On a spin dryer's motor, a spring withdraws the air plunger that locks the carousel. Its housing closes the air cylinder and stops the piston. Distances run outward from the motor axis, with the plunger withdrawn.

- Cylinder: 38.1 mm square, ending at 118 mm. Its mouth is 30 mm wide for 8 mm, then 28 mm, with a 30 x 1.5 mm O-ring at the face. An air port 4.2 mm wide is centred at 113 mm. Two M4 threads lie at opposite corners, 16 mm from both centre lines.
- Piston: 18 mm end, to be stopped at 104 mm against 241 N of air. A circlip 14 mm across stands 0.8 mm proud of it.
- Plunger tail: 7.96 mm; its screw head ends at 137.5 mm.
- Spring: 16 mm across, from 107.5 to 133.5 mm.
- End cap: 17.9 mm spigot, 6 mm long, with an 18 x 1.5 mm O-ring. Cap and screw add 6.7 mm.

Air reaches 4.8 bar inside. The limit is 170 mm. Make 300 a year.

One piece must seat the spring, stop the piston and seal the cylinder, so I mill it from 38.1 mm square 6061 bar and anodise it.

A cup 22 mm across reaches 14 mm into the cylinder. Its end stops the piston, and 10.5 mm of the spring chamber lies inside the cylinder instead of adding to the length. Its 2 mm wall has 126 mm² of section, so 241 N gives 1.9 MPa. At least 3 mm stays open round the cup for air to reach the piston.

The cup's floor is 3.5 mm thick, with a 9 mm hole for the tail. A recess 15 mm wide and 1.5 mm deep takes the circlip; without it the piston would land on the clip.

A 29.9 mm spigot centres the housing. It is only 2 mm long, which keeps it 0.9 mm clear of the air port.

The chamber is 18 mm wide, 1 mm clear round the spring. A 27 mm body leaves 1.5 mm between screw head and cap, and the whole ends at 152 mm.

CAD program (CadQuery, mm):

```python
"""Spring housing. Z = 0 is its face on the cylinder, 118 mm from the motor axis; +Z runs outward."""

import cadquery as cq

CLEARANCE = {3: 3.4, 4: 4.3, 5: 5.5}
BLOCK = 38.1
HOUSING_L = 27
CORNERS = [(16, 16), (-16, -16)]
MOUTH_D = 30
CHAMBER_D, TAIL_HOLE, CUP_D, CUP_L, CUP_FLOOR, CLIP_ROOM = 18, 9, 22, 14, 3.5, (15, 1.5)
STUB_H = 2
STUB_PLAY = 0.1
GLAND_W = 2
GLAND_DEPTH = 1.2

room, deep = CLIP_ROOM
housing = (
    cq.Workplane("XY")
    .box(BLOCK, BLOCK, HOUSING_L, centered=(True, True, False))
    .faces("<Z").workplane()
    .circle((MOUTH_D - STUB_PLAY) / 2).extrude(STUB_H)
    .faces("<Z").workplane()
    .circle(CUP_D / 2).extrude(CUP_L - STUB_H)  # seats the spring and stops the piston
    .faces("<Z").workplane()
    .hole(room, deep)
    .faces(">Z").workplane()
    .cboreHole(TAIL_HOLE, CHAMBER_D, HOUSING_L + CUP_L - CUP_FLOOR)
    .faces(">Z").workplane()
    .hole(CHAMBER_D + 2 * GLAND_W, GLAND_DEPTH)
    .faces(">Z").workplane()
    .pushPoints(CORNERS)
    .hole(CLEARANCE[4])
)

result = housing
```
